- Stops a screwdriver hole in the floor of a drone's battery box, once the screws above have been tightened.
- Hole: 10 mm in diameter, in a nylon collar 5 mm deep, open at both ends.
- A battery slides over some of the holes, level with the collar's upper end; nothing may stand up there.
- The other two holes open upward into the box's closed nose, out of reach.
- Spray and wet grass from below; vibration.
- Pushed in by hand, and out again for service.
- Four to an aircraft, 240 a year.

A plain rubber disc does the job: it has no head to catch the battery, and a push from either side moves it. Under the closed nose it is drawn out from below with a hooked pick, as a bung pushed up there would be lost.

It is cut from 4 mm EPDM sheet, 1 mm less than the collar's depth. Rubber keeps its volume, so a disc as thick as the collar would grow in the hole to 5 x (10.6 / 10)² = 5.6 mm, and up to 0.6 mm could stand in the battery's way. The 4 mm disc grows to 4.5 mm; pushed in level with the collar's lower end, it stays 0.5 mm below the battery and seals along the rest of the bore.

The diameter is 10.6 mm for the 10 mm hole. That 6% squeeze gives the grip against vibration and makes the seal, yet a thumb can still press it in. EPDM suits weather and watery cleaning liquid. There is no top or bottom, so it cannot be fitted the wrong way round.

The part in CadQuery (millimetres):

```python
"""Floor bung."""

import cadquery as cq

FLOOR_BUNG_T = 4  # squeezed into its hole it grows to 4.5, in a collar 5 deep
BUNG_TIGHT = 0.6
DRIVER_HOLE = 10

result = cq.Workplane("XY").circle((DRIVER_HOLE + BUNG_TIGHT) / 2).extrude(FLOOR_BUNG_T)
```
